Background: a thin solar laminate, 328 x 658 mm, lies in a shallow recess on a rover's moulded plastic deck. Something has to seal and cushion it there.

Requirements, measured from the panel's centre:
- Keep rain and dust out of the stud holes and the lead hole beneath the panel. The lead hole is 14 mm wide, at x = 130 and y = -55; leave it open.
- Eighteen studs pass through 11 mm holes in the deck. The outermost lie at x = ±147 and y = ±312, those nearest the centre line at x = ±49. Stay clear of all of them.
- Steel spacers 7 mm long hold the panel off the washers under the deck's skin. The skin is 3.5 mm thick, give or take a fifth.
- Support the laminate across its width.
- The deck creeps about 2 mm under the panel as it heats.
- 200 a year, outdoors.

The gap is what the spacer leaves over the skin: 7 - 3.5 = 3.5 mm, but anywhere from 2.8 to 4.2 mm as the moulding varies. Closed-cell foam 5 mm thick is squeezed by 1.5 mm nominally, and still by 0.8 mm at the thinnest skin. A thin rubber sheet couldn't follow that.

The outline is 326 x 656 mm, 1 mm inside the panel's edge. A frame 10 mm wide ends 153 mm from the centre line; the outer stud holes reach 152.5 mm, so all of them lie inside the seal. A 10 mm bar down the middle bears the laminate between its sides.

Foam also lets the deck slide and stretch a little beneath the panel. One steel-rule die cuts frame and bar in a single piece, so the seal has no joints.

The model, in CadQuery:

```python
"""Panel gasket."""

import cadquery as cq

THICK_FOAM = 5
PANEL_W = 328
PANEL_L = 658
GASKET_W = 10
SIDES = (1, -1)

x, y = PANEL_W / 2 - 1 - GASKET_W, PANEL_L / 2 - 1 - GASKET_W

windows = (
    cq.Workplane("XY")
    .pushPoints([(side * (x + GASKET_W / 2) / 2, 0) for side in SIDES])
    .rect(x - GASKET_W / 2, 2 * y)
    .extrude(THICK_FOAM)
    .edges("|Z")
    .fillet(3)
)

result = (
    cq.Workplane("XY")
    .rect(PANEL_W - 2, PANEL_L - 2)
    .extrude(THICK_FOAM)
    .edges("|Z")
    .fillet(3)
    .cut(windows)
)
```
